Design the piece that carries a drone's motor on the end of its arm; 1,200 a year. Origin: where the motor's axis crosses the arm's, x outward, z up.

- Arm: carbon tube, 45 mm outside, ending at x −42, with a 4.2 mm hole in its top at x −74 that fixes the angle. Leads come out of its bore.
- Motor foot: 81 mm across, on z 33, four M5 threads on a 56 mm circle at 45°. Three 3.5 mm leads come down at x 48, y 0 and ±10.
- Upper shell: M3 screws from above at (±37, ±37).
- Lower shell: M3 screws from below at (8, ±53) and (−48, ±46), against z 27.
- Room: x −113 to 63, |y| under 60, with front corners of 33 mm radius, narrowing from x −30 to |y| under 38 at x −106, z −27 to 37; down to −33 where x is −113 to −57 and |y| under 23. From x −35 outward the motor controller lies below, up to z −16.

The rotor lifts 358 N with 20 N m of torque and rocks the motor twice a turn. Wet, dusty air.

It needs a flat table for the motor and a grip on the tube, joined without a bolted seam that the rocking could loosen. One investment casting in A356-T6 gives both, and only the table, bore, slit and holes are machined. At 1,200 a year a die-casting tool is hard to justify.

The table is 6 mm thick, from z 27 to 33. The lift acts 38 mm beyond the clamp, which is 13.6 N m. If only the clamp's 44 mm wide edge carried it, the stress would be 52 MPa. Because that load repeats, the corner there has a 7 mm cove. The rocking bends the table over the corners along the clamp's two sides too. Left sharp, they could start a crack, so they have a 3 mm radius, half the table's thickness.

The clamp has a 3.5 mm wall, cut to 1.4 mm beside the two screw heads, and holds 64 mm of tube. A 2 mm slit underneath is closed by two M4 screws. An M4 key screw drops into the tube's hole, so the motor's angle is set by the parts. A 38 mm passage lets the leads out past the shoulder that stops the tube.

CAD program (CadQuery, mm):

```python
"""Motor mount."""

import cadquery as cq

CLEAR = {3: 3.4, 4: 4.5, 5: 5.5, 6: 6.6, 8: 9.0}
TUBE_D = 45
SLEEVE_D = 52
PASSAGE_D = 38
LUG_W = 16
SLIT = 2
SLIT_SAW = 80
MOUNT_KEY_X = -74
TABLE_Z0, TABLE_Z1, TABLE_NOSE, TABLE_W = 27, 33, 60, 116
CLAMP_X0, CLAMP_X1, TUBE_END, MOUNT_SCREWS, MOUNT_LUG_Z, MOUNT_LUG_LOW = -106, -38, -42, (-90, -68), -26.5, -31
TABLE_COVE = 7      # where the table leaves the clamp
SIDE_COVE = 3       # along the clamp's sides, over which the rocking bends the table
LID_SCREWS = [(x, y) for x in (-37, 37) for y in (-37, 37)]
PAN_SCREWS = [(x, s * y) for x, y in ((8, 53), (-48, 46)) for s in (-1, 1)]
PHASE_EXITS = [(48, y) for y in (-10, 0, 10)]
GROMMETS = {"Small grommet": (6, 3.6, TABLE_Z1 - TABLE_Z0), "Leg grommet": (12, 9.6, 3.5), "Sensor grommet": (8, 2.5, 16)}     # hole, bore, length
CARRIER_PCD = 56


def rounded_outline(corners):
    """A sketch from corners (x, y, radius)."""
    points = [c[:2] for c in corners]
    s = cq.Sketch().polygon(points + points[:1])
    for x, y, r in corners:
        if r:
            s = s.vertices(cq.selectors.NearestToPointSelector((x, y, 0))).fillet(r).reset()
    return s


SAW_REACH = PASSAGE_D / 2 - 1      # the slitting saw's rim runs this near the bore's axis


def saw_cut(x0, x1, side):
    """What the slitting saw takes as its middle runs from x0 to x1, above or below the bore."""
    return (
        cq.Workplane("XZ")
        .center((x0 + x1) / 2, side * (SAW_REACH + SLIT_SAW / 2))
        .slot2D(abs(x1 - x0) + SLIT_SAW, SLIT_SAW)
        .extrude(SLIT / 2, both=True)
    )


TABLE_T = TABLE_Z1 - TABLE_Z0


def table_outline():
    w, side = TABLE_W / 2, SLEEVE_D / 2
    half = [(TABLE_NOSE, 42, 14), (20, w, 20), (-30, w, 30), (-57, 51, 7), (-66, side, 12), (-84, side - 6, 0)]
    return rounded_outline(half + [(x, -y, r) for x, y, r in reversed(half)])


def side_coves():
    """The radius under the table along the clamp's sides; it runs into the end's cove and out at the table's edge."""
    side = SLEEVE_D / 2
    half = [(side - 3, TABLE_Z0 * 3 / 4, 0), (side - 4, TABLE_Z0, SIDE_COVE), (side, TABLE_Z0, 0), (side, TABLE_Z0 + 1, 0)]
    end_cove = (
        cq.Workplane("XZ")
        .center(CLAMP_X1 + TABLE_COVE, TABLE_Z0 - TABLE_COVE)
        .circle(TABLE_COVE + 0.1)      # it stays 0.1 inside the end's cove
        .extrude(TABLE_W / 2, both=True)
    )
    return (
        cq.Workplane("YZ", origin=(CLAMP_X0, 0, 0))
        .placeSketch(rounded_outline(half + [(-y, z, r) for y, z, r in reversed(half)]))
        .extrude(CLAMP_X1 + TABLE_COVE - CLAMP_X0)
        .intersect(cq.Workplane("XY").placeSketch(table_outline()).extrude(TABLE_Z1))
        .cut(end_cove)
    )


def mount_casting():
    side = SLEEVE_D / 2
    table = cq.Workplane("XY", origin=(0, 0, TABLE_Z0)).placeSketch(table_outline()).extrude(TABLE_T)
    clamp = (
        cq.Workplane("YZ", origin=(CLAMP_X0, 0, 0))
        .circle(side)
        .extrude(CLAMP_X1 - CLAMP_X0)
        .polyline([(-side, 0), (side, 0), (side - 4, TABLE_Z0), (4 - side, TABLE_Z0)])
        .close()
        .extrude(CLAMP_X1 - CLAMP_X0)
    )
    lug = (
        cq.Workplane("XY", origin=(sum(MOUNT_SCREWS) / 2, 0, MOUNT_LUG_LOW))
        .box(MOUNT_SCREWS[1] - MOUNT_SCREWS[0] + 12, LUG_W, 10, centered=(True, True, False))
    )
    bore, lead = TUBE_D / 2, 0.6
    passage = (
        cq.Workplane("XY")
        .polyline([(CLAMP_X0, 0), (CLAMP_X0, bore + lead), (CLAMP_X0 + lead, bore), (TUBE_END, bore),
                   (TUBE_END, PASSAGE_D / 2), (CLAMP_X1, PASSAGE_D / 2), (CLAMP_X1, 0)])
        .close()
        .revolve(360, (0, 0, 0), (1, 0, 0))
    )
    screw_heads = (
        cq.Workplane("XZ", origin=(0, -LUG_W / 2, 0))
        .pushPoints([(x, MOUNT_LUG_Z) for x in MOUNT_SCREWS])
        .circle(4)
        .extrude(20)
    )
    return (
        table.union(clamp)
        .edges(cq.selectors.NearestToPointSelector((CLAMP_X1, 0, TABLE_Z0)))
        .fillet(TABLE_COVE)
        .union(side_coves())
        .union(lug)
        .cut(passage)
        .cut(screw_heads)
    )


mount = mount_casting().cut(saw_cut(CLAMP_X0 - 5, CLAMP_X1 + 5, -1))

# carrier screws, countersunk from below
mount = (
    mount.copyWorkplane(cq.Workplane("YX", origin=(0, 0, TABLE_Z0)))
    .polarArray(CARRIER_PCD / 2, 45, 360, 4)
    .cskHole(CLEAR[5], 11.3, 90)
)

# lid and pan screws, phase exits and the key screw, from the table's top
top = cq.Workplane("XY", origin=(0, 0, TABLE_Z1))
mount = mount.copyWorkplane(top).pushPoints(LID_SCREWS + PAN_SCREWS).hole(3, TABLE_T + 0.5)
mount = mount.copyWorkplane(top).pushPoints(PHASE_EXITS).hole(GROMMETS["Small grommet"][0], TABLE_T + 0.5)
mount = mount.copyWorkplane(top).pushPoints([(MOUNT_KEY_X, 0)]).hole(4, TABLE_Z1 - TUBE_D / 2 + 0.5)

# clamp screws: thread across the lug, clearance up to the slit
lug_side = cq.Workplane("XZ", origin=(0, -LUG_W / 2, 0))
clamp_screws = [(x, MOUNT_LUG_Z) for x in MOUNT_SCREWS]
mount = mount.copyWorkplane(lug_side).pushPoints(clamp_screws).hole(4, LUG_W + 0.5)
mount = mount.copyWorkplane(lug_side).pushPoints(clamp_screws).hole(CLEAR[4], LUG_W / 2 - SLIT / 2 + 0.2)

result = mount
```
